- Front half of a small padlock's case. It meets the back half on a flat seam and must not be separable from outside.
- Datum: seam y = 0, underside z = 0, x = 0 midway between the two columns; mm.
- Column at x 8.5: 3 mm shackle leg, rising 3.3, lugs to radius 2.5. Sleeves Ø7.8, z 7.7 to 27.5, dropping 2.3, with fins to radius 4.8. Washer Ø7 and spring Ø5.6 below. Dials Ø14 x 3.2 at z 9, 15.6, 22.2, reached from front and side. Detent plate at x -1.
- Column at x -8.5: plug Ø8 to z 12, wafers reaching up to 0.75 beyond it. Cam Ø7.6, z 14.8 to 23.3, its stop lug below sweeping 180°. Collar Ø6.2 above, sliding 3.5, tail to x -2.9.
- Outside: colour panel 0.95 thick round the left lobe; badge 5.8 x 9.0.
- Load: sleeves push up with 200 N at z 27.5.
- Rain, -20 to 60 °C. 500,000 a year.

Both columns lie on the seam, so each room can be a half-bore or a pocket that opens toward it. That suits zinc die casting: one flat parting, drafted rooms and no machining, at half a million a year. Paint covers the outside.

The sleeves' bore is 8.05 mm and narrows to 5.7 above them. The step is the seat, and with the back half it carries 200 N at about 10 MPa.

The walls go down to 0.8 mm at the ends of the dial windows, and to about 0.6 mm in the low rim round the badge. Two pockets core out the thick middle. Below the cam's bore, this half is opened to the cam's full diameter, so that the stop lug can sweep its half turn.

Two 3 mm posts reach through the back half. Their ends are spun into 4.2 mm heads, which can't be unscrewed.

The left lobe is recessed 0.95 mm for the panel, with two pockets for its barbs. A raised rim surrounds the badge, and a well in its bed clears the badge's moulding gate.

CAD program (FreeCAD, mm):

```python
"""Front shell."""

import FreeCAD as App
import Part
from FreeCAD import Vector
from math import hypot, radians, sqrt, tan

PLAY, END_PLAY, FIT = 0.2, 0.15, 0.25  # across a running fit, at each end of it, and in a bore that the seam splits
DRAFT = 1
POCKET_DRAFT = 2
END_DRAFT = 3
CAST_R = 0.3
LEAN = tan(radians(DRAFT))
LEFT, RIGHT, HEIGHT = -15, 14.6, 33.5
DIAL_X, KEY_X = 8.5, -8.5  # the axes of the long and the short leg
LEFT_DEPTH, WAIST_DEPTH, RIGHT_DEPTH = 6.4, 5, 5.9  # from the seam
CROWN_X, CROWN_FALL, CREASE_X, BLEND_X = -5.7, 0.5, -2.5, (0, 5.5)
NOSE_X, NOSE_R = LEFT + LEAN * (LEFT_DEPTH - CROWN_FALL), 6  # a round nose keeps the wall over the wafer groove
NOTCH_W, NOTCH_DEPTH, SHOULDER_W = 4.2, 2, 2.9
TOP_R, BOTTOM_R, CREASE_R = 0.5, 1, 0.3
PIP_Z, PIP_R, PIP_H = 25.8, 1.8, 0.15  # the mark that the dials are read by
FLOOR = 1.3
POSTS, POST_D, POST_L = ((1.5, 3.8), (2, 27.8)), 3, 3.8
HEAD_D = 4.2
HEAD_H = 0.9
CORINGS, CORING_DEPTH = ((-2.8, -1, 1.4, 5.9), (-1.9, -0.4, 25.2, 30.4)), 2.8  # from x to x, from z to z
PANEL_X, PANEL_Z, PANEL_R, RECESS = -5.5, (4.6, 29.7), 2.8, 0.95
BARB_X, BARB_Z, BARB_W, BARB_L, BARB_H = -6.8, (7.9, 26.4), 1.1, 2.4, 0.55
OVERTRAVEL = 0.35  # each pocket runs on behind its barb, which a spread leg draws back
BADGE_AT, BADGE_W, BADGE_H, BADGE_SIDE, BADGE_T = (-0.9, 24.7), 5.8, 9.6, 3.2, 1
BADGE_R, RIM_DEPTH, RIM_H = 0.6, 6.3, 0.5
RIM_W = 0.6  # the least wall that fills
EDGE_GAP = 0.1
WELL_D, WELL_DEPTH, WELL_SLOPE = 3, 0.8, 30  # the well clears the badge's gate
DIAL_T = 3.2
DIAL_PITCH = 6.6
DIAL_Z = [9 + i * DIAL_PITCH for i in range(3)]
WINDOW_X = 2.8
ROOM_D = 14.6  # it leaves each window a square end 0.8 thick
SLEEVE_D = 7.8
RECESS_D = 5.7
LEDGE_T = 1.4
GATE_W = 1.7
LEAD_IN = 0.4
SLOT_R, SLOT_W, RESET = 5.2, 1.7, 2.3
SLEEVE_Z = [z - DIAL_T / 2 + 2 * END_PLAY for z in DIAL_Z]
SEAT_Z = SLEEVE_Z[-1] + DIAL_PITCH
RING_T = 0.5
RING_Z = SLEEVE_Z[0] - RING_T
RESET_POCKET_D = 6.2
WIRE = 3
LUG_H = 1.2
LUG_GAP = 0.35
LIFT = LUG_H + LEDGE_T + 2 * LUG_GAP
GUIDE_LUG_Z = SEAT_Z + LUG_GAP
STRIP = 0.2
DETENT_X, CHAMBER_X, CHAMBER_DEPTH = -1, -1.9, 3.6
PLUG_D = 8
PLUG_TOP = 12
PLUG_FACE_D = 6
BLADE_H = 3.4
BITTING = {"Middle": 2.95, "Low": 2.55, "High": 3.35}  # the blade's height at each wafer; the high tip traps a turned key
WAFER_Z = (3.2, 5.8, 8.4)
WAFER_W = 3.2
THROW = 0.8
OVERLIFT = BLADE_H - BITTING["Low"]
CAM_D = 7.6
CAM_H = 8.5
FOOT_H = 2.6
CAM_LAND = 1.5
STROKE = 3.5
PIN_D = 2.2
CAM_Z = PLUG_TOP + PLAY + FOOT_H
PIN_Z = CAM_Z + CAM_H - CAM_LAND - PIN_D / 2
COLLAR_D = 6.2
TAIL_T, TAIL_W, BRIDGE_T = 1.6, 4.6, 1.6
COLLAR_Z = CAM_Z + CAM_H + STROKE + PLAY
TAIL_R, TAIL_Z = CAM_D / 2 + PLAY, PIN_Z - PIN_D


def arc(centre, start, end):
    """The short way round a centre"""
    middle = (start + end - centre * 2).normalize() * (start - centre).Length
    return Part.Arc(start, centre + middle, end).toShape()


def tangent_arc(start, tangent, end):
    """An arc that leaves its start along a unit tangent"""
    chord = end - start
    along = tangent + chord * (1 / chord.Length)
    return Part.Arc(start, start + along * (chord.Length / along.dot(along)), end).toShape()


def rounded(centres, radius, y):
    """A convex outline round its corner centres, which run from +x to +z"""
    points = [Vector(x, y, z) for x, z in centres]
    edges = []
    for i, point in enumerate(points):
        following = points[(i + 1) % len(points)]
        before, after = [
            Vector(d.z, 0, -d.x).normalize() * radius for d in (point - points[i - 1], following - point)
        ]
        edges.append(arc(point, point + before, point + after))
        edges.append(Part.makeLine(point + after, following + after))
    return Part.Wire(edges)


def drafted(centres, radius, y, depth, draft):
    """A rounded outline, extruded from y toward -y. It narrows with a positive draft."""
    end_radius = radius - abs(depth) * tan(radians(draft))
    return Part.makeLoft([rounded(centres, radius, y), rounded(centres, end_radius, y - depth)], True, True)


def corner_centres(x0, x1, z0, z1, r):
    """The corner centres of a rounded rectangle"""
    return [(x0 + r, z0 + r), (x1 - r, z0 + r), (x1 - r, z1 - r), (x0 + r, z1 - r)]


def pocket(x0, x1, z0, z1, depth, draft=POCKET_DRAFT, corner=2 * CAST_R):
    """A drafted room with a rounded floor, from the seam toward -y."""
    room = drafted(corner_centres(x0, x1, z0, z1, corner), corner, 0, depth, draft)
    return room.makeFillet(CAST_R, [e for e in room.Edges if abs(e.CenterOfMass.y + depth) < 1e-4])


def half_bore(x, d, z0, z1):
    """Half an upright bore with drafted ends, clear from z0 to z1."""
    r = d / 2
    bore = Part.makeCylinder(r, z1 - z0 + 2, Vector(x, 0, z0 - 1))
    profile = Part.makePolygon(
        [
            Vector(x - d, -d, z0 + LEAN * r),
            Vector(x - d, 0, z0 - LEAN * r),
            Vector(x - d, 0, z1 + LEAN * r),
            Vector(x - d, -d, z1 - LEAN * r),
            Vector(x - d, -d, z0 + LEAN * r),
        ]
    )
    return Part.Face(profile).extrude(Vector(2 * d, 0, 0)).common(bore)


def plan(inset=0):
    """The body seen from above, at full height: two lobes and a waist. Behind the seam it is square."""
    right = Vector(1, 0, 0)
    start, end = Vector(LEFT, 0, 0), Vector(RIGHT, 0, 0)
    nose, crown = Vector(NOSE_X, CROWN_FALL - LEFT_DEPTH, 0), Vector(CROWN_X, -LEFT_DEPTH, 0)
    blend_start, blend_end = Vector(BLEND_X[0], -WAIST_DEPTH, 0), Vector(BLEND_X[1], -RIGHT_DEPTH, 0)
    turn = (blend_start + blend_end) * 0.5
    dial = Vector(DIAL_X, -RIGHT_DEPTH, 0)
    back_right, back_left = Vector(RIGHT, LEFT_DEPTH, 0), Vector(LEFT, LEFT_DEPTH, 0)

    # the round nose
    side, front = (nose - start).normalize(), (crown - nose).normalize()
    reach = NOSE_R * tan(side.getAngle(front) / 2)
    nose_start, nose_end = nose - side * reach, nose + front * reach

    # the crease between the left lobe and the waist
    lobe = tangent_arc(crown, front, Vector(CREASE_X, -WAIST_DEPTH, 0)).Curve
    hub, span = lobe.Center, lobe.Radius + CREASE_R
    crease_y = -WAIST_DEPTH - CREASE_R
    crease = Vector(hub.x + sqrt(span**2 - (crease_y - hub.y) ** 2), crease_y, 0)
    crease_start = hub + (crease - hub) * (lobe.Radius / span)
    crease_end = Vector(crease.x, -WAIST_DEPTH, 0)

    outline = Part.Wire(
        [
            Part.makeLine(start, nose_start),
            tangent_arc(nose_start, side, nose_end),
            Part.makeLine(nose_end, crown),
            tangent_arc(crown, front, crease_start),
            arc(crease, crease_start, crease_end),
            Part.makeLine(crease_end, blend_start),
            tangent_arc(blend_start, right, turn),
            tangent_arc(blend_end, right * -1, turn),
            Part.makeLine(blend_end, dial),
            tangent_arc(dial, right, end),
            Part.makeLine(end, back_right),
            Part.makeLine(back_right, back_left),
            Part.makeLine(back_left, start),
        ]
    )
    face = Part.Face(outline)
    if inset:
        face = face.makeOffset2D(-inset, join=2)
    return face.extrude(Vector(0, 0, HEIGHT))


def wrap(thickness, gap, draft):
    """A skin round the front of the left lobe, in the panel's outline. It narrows toward its tip."""
    z0, z1, tip, rise = PANEL_Z[0] - gap, PANEL_Z[1] + gap, PANEL_X + gap, LEAN * (PANEL_X - LEFT) / 2
    r = PANEL_R + gap
    slope = 2 * rise / (tip - LEFT + 1)
    # the corner centres, as far inside the sloping edges as the radius
    start_z = r * hypot(1, slope) - rise
    tip_z = r * hypot(1, slope) + rise - slope * r
    centres = [(LEFT - 1, z0 + start_z), (tip - r, z0 + tip_z), (tip - r, z1 - tip_z), (LEFT - 1, z1 - start_z)]
    return drafted(centres, r, 0, LEFT_DEPTH + 1, -draft).cut(plan(thickness))


def barbs(gap, overtravel):
    """The pockets that the two barbs inside the panel's front leg snap into"""
    wall = RECESS - LEFT_DEPTH + CROWN_FALL * (BARB_X - CROWN_X) / (NOSE_X - CROWN_X)
    x = BARB_X + (BARB_W - overtravel) / 2
    w, h = (BARB_W + overtravel + gap) / 2, (BARB_L + 4 * gap) / 2
    r = 0.001  # the corners are all but sharp at the floor, and open with the draft
    return Part.makeCompound(
        [
            drafted(
                corner_centres(x - w, x + w, z - h, z + h, r),
                r,
                wall + BARB_H + gap / 2,
                BARB_H + RECESS / 2,
                -POCKET_DRAFT,
            )
            for z in BARB_Z
        ]
    )


def hexagon(depth, grow, height, draft):
    """The badge's outline, extruded from a depth from the seam."""
    w, h, s = BADGE_W / 2, BADGE_H / 2, BADGE_SIDE / 2
    x, z = BADGE_AT
    shift = BADGE_R * hypot(w, h - s) / w
    w, h, s = w - BADGE_R, h - shift, s - shift + BADGE_R * (h - s) / w
    centres = [(x, z - h), (x + w, z - s), (x + w, z + s), (x, z + h), (x - w, z + s), (x - w, z - s)]
    return drafted(centres, BADGE_R + grow, -depth, height, draft)


def front_outline(inset, y):
    """The body seen from in front, with its notch"""
    side, shoulder = -LEFT + 1 - inset, NOTCH_W / 2 + SHOULDER_W
    top, floor = HEIGHT - inset, HEIGHT - NOTCH_DEPTH - inset
    # each shoulder's arc is level at the top
    shoulder_r = (SHOULDER_W**2 + NOTCH_DEPTH**2) / (2 * NOTCH_DEPTH)
    hub_z, crease_z = HEIGHT - shoulder_r, HEIGHT - NOTCH_DEPTH + CREASE_R
    span = shoulder_r + CREASE_R
    crease_x = shoulder - sqrt(span**2 - (crease_z - hub_z) ** 2)
    part = (shoulder_r - inset) / span
    meet_x, meet_z = shoulder + (crease_x - shoulder) * part, hub_z + (crease_z - hub_z) * part

    def at(x, z):
        return Vector(x, y, z)

    return Part.Wire(
        [
            Part.makeLine(at(-side, inset), at(side, inset)),
            Part.makeLine(at(side, inset), at(side, top)),
            Part.makeLine(at(side, top), at(shoulder, top)),
            arc(at(shoulder, hub_z), at(shoulder, top), at(meet_x, meet_z)),
            arc(at(crease_x, crease_z), at(meet_x, meet_z), at(crease_x, floor)),
            Part.makeLine(at(crease_x, floor), at(-crease_x, floor)),
            arc(at(-crease_x, crease_z), at(-crease_x, floor), at(-meet_x, meet_z)),
            arc(at(-shoulder, hub_z), at(-meet_x, meet_z), at(-shoulder, top)),
            Part.makeLine(at(-shoulder, top), at(-side, top)),
            Part.makeLine(at(-side, top), at(-side, inset)),
        ]
    )


def is_wall(face):
    """Whether a face is upright and in front of the seam"""
    u0, u1, v0, v1 = face.ParameterRange
    return abs(face.normalAt((u0 + u1) / 2, (v0 + v1) / 2).z) < 1e-6 and face.CenterOfMass.y < -0.01


def half_body():
    """The outside that both shells share, drawn as the front."""
    depth = LEFT_DEPTH + 1
    front = Part.makeLoft(
        [front_outline(0, 0), front_outline(depth * tan(radians(END_DRAFT)), -depth)], True, True
    )
    body = front.common(plan()).Solids[0]
    for low, high, radius in ((-1, 1, BOTTOM_R), (HEIGHT - NOTCH_DEPTH - 1, HEIGHT, TOP_R)):
        walls = [f for f in body.Faces if is_wall(f)]
        body = body.makeFillet(radius, [e for f in walls for e in f.Edges if low < e.CenterOfMass.z < high])
    pip_at = Vector(RIGHT + PIP_H - PIP_R, 0, PIP_Z)
    pip = Part.makeSphere(PIP_R, pip_at, Vector(0, 0, 1), -90, 90, 180).rotated(pip_at, Vector(0, 0, 1), 180)
    return body.fuse(pip).cut(wrap(RECESS, EDGE_GAP, DRAFT / 2)).cut(barbs(EDGE_GAP, OVERTRAVEL))


def mouth():
    """The lead-in to the sleeves' bore and to the fins' slot"""
    sections = []
    for inset in (0, 2 * LEAD_IN):
        x0, x1, y = inset - SLOT_R - LEAD_IN, -inset, SLOT_W / 2 + LEAD_IN - inset
        corners = [(x0, -y), (x1, -y), (x1, y), (x0, y), (x0, -y)]
        sections.append(Part.makePolygon([Vector(a, b, -inset) for a, b in corners]))
    slot = Part.makeLoft(sections, True, True)
    r = (SLEEVE_D + FIT) / 2
    return Part.makeCone(r - LEAD_IN, r + LEAD_IN, 2 * LEAD_IN, Vector(0, 0, -2 * LEAD_IN)).fuse(slot)


def rooms():
    """What is hollow in both shells, drawn as the front"""
    # Dial column: long leg, spring pocket, sleeves, and the rooms under and over the web
    hollows = [
        half_bore(DIAL_X, WIRE + FIT, SEAT_Z - 1, HEIGHT + 1),
        half_bore(DIAL_X, RESET_POCKET_D, FLOOR, RING_Z),
        half_bore(DIAL_X, SLEEVE_D + FIT, RING_Z - RESET, SEAT_Z),
        half_bore(DIAL_X, RECESS_D, SEAT_Z - 1, GUIDE_LUG_Z + LUG_H + LUG_GAP),
        half_bore(DIAL_X, RECESS_D, GUIDE_LUG_Z + LIFT - LUG_GAP, GUIDE_LUG_Z + LIFT + LUG_H),
    ]
    # Slots through the web for the fourth lug, to open and to reset; one slot takes the fins, at the code only
    web = RECESS_D / 2 + PLAY
    hollows += [
        pocket(DIAL_X - web, DIAL_X + web, SEAT_Z - 1, GUIDE_LUG_Z + LIFT + 1, GATE_W / 2),
        pocket(DIAL_X - SLOT_R, DIAL_X, RING_Z - RESET + PLAY, DIAL_Z[-1], SLOT_W / 2),
    ]
    # Each dial's room, its window, and its opening to the detent spring
    r, half = ROOM_D / 2, DIAL_T / 2 + END_PLAY
    for z in DIAL_Z:
        hollows.append(half_bore(DIAL_X, ROOM_D, z - half, z + half))
        for x, depth in ((WINDOW_X, r), (DETENT_X - LEAN * CHAMBER_DEPTH, CHAMBER_DEPTH)):
            hollows.append(
                pocket(x, RIGHT + 2, z - half - LEAN * r, z + half + LEAN * r, depth, DRAFT, 1.5 * CAST_R)
            )
    for z in DIAL_Z:
        hollows.append(mouth().translated(Vector(DIAL_X, 0, z - half)))
    # Key column: plug, wafer grooves, collar and its tail
    grooves = half_bore(
        KEY_X + (THROW - OVERLIFT) / 2, PLUG_D - PLAY + THROW + OVERLIFT, FLOOR, PLUG_TOP
    ).common(pocket(LEFT, 0, WAFER_Z[0] - 1, WAFER_Z[-1] + 1, (WAFER_W + PLAY) / 2 + END_PLAY))
    tail = pocket(
        KEY_X,
        KEY_X + TAIL_R + TAIL_T + PLAY,
        TAIL_Z - STROKE - PLAY,
        COLLAR_Z + BRIDGE_T + PLAY,
        TAIL_W / 2 + END_PLAY,
    )
    hollows += [
        half_bore(KEY_X, PLUG_FACE_D + FIT, -1, FLOOR + 1),
        half_bore(KEY_X, PLUG_D + FIT, FLOOR, PLUG_TOP + PLAY),
        grooves,
        half_bore(KEY_X, COLLAR_D + FIT, CAM_Z + 1, HEIGHT + 1),
        tail,
    ]
    # Between the dials a slot holds the detent spring's plate from in front; each dial's room backs it from behind
    for low, high in zip(DIAL_Z, DIAL_Z[1:]):
        hollows.append(
            pocket(
                CHAMBER_X, DETENT_X + STRIP + 2 * END_PLAY, low + 1, high - 1, CHAMBER_DEPTH, DRAFT, 1.5 * CAST_R
            )
        )
    for coring in CORINGS:
        hollows.append(pocket(*coring, CORING_DEPTH))
    return hollows


def front_outside():
    """The raised rim holds the badge."""
    bed = RIM_DEPTH - RIM_H
    rim = hexagon(RIM_DEPTH, RIM_W + EDGE_GAP, -(RIM_DEPTH - WAIST_DEPTH + PLAY), -END_DRAFT)
    badge = hexagon(bed, EDGE_GAP, BADGE_T, -END_DRAFT)
    well = Part.makeCone(
        WELL_D / 2,
        WELL_D / 2 - WELL_DEPTH * tan(radians(WELL_SLOPE)),
        WELL_DEPTH,
        Vector(BADGE_AT[0], -bed, BADGE_AT[1]),
        Vector(0, 1, 0),
    )
    return half_body().fuse(rim).cut(badge).cut(well)


def front_inside():
    """The cam's stop lug sweeps through the front shell only"""
    hollow = half_bore(KEY_X, CAM_D + FIT, PLUG_TOP - 1, CAM_Z + CAM_H + PLAY)
    for room in rooms():
        hollow = hollow.fuse(room)
    return hollow


def front_casting(post_length):
    """Two posts reach through the back shell"""
    casting = front_outside().cut(front_inside())
    for x, z in POSTS:
        post = Part.makeCone(
            POST_D / 2, POST_D / 2 - LEAN * post_length, post_length, Vector(x, 0, z), Vector(0, 1, 0)
        )
        casting = casting.fuse(post)
    return casting


result = front_casting(POST_L)
# the heads, as set
for x, z in POSTS:
    head = Part.makeCylinder(HEAD_D / 2, HEAD_H, Vector(x, POST_L, z), Vector(0, 1, 0))
    rim_edges = [e for e in head.Edges if e.CenterOfMass.y > POST_L + 0.9 * HEAD_H]
    result = result.fuse(head.makeFillet(HEAD_H / 2, rim_edges))
result = result.removeSplitter()
Part.show(result)
```
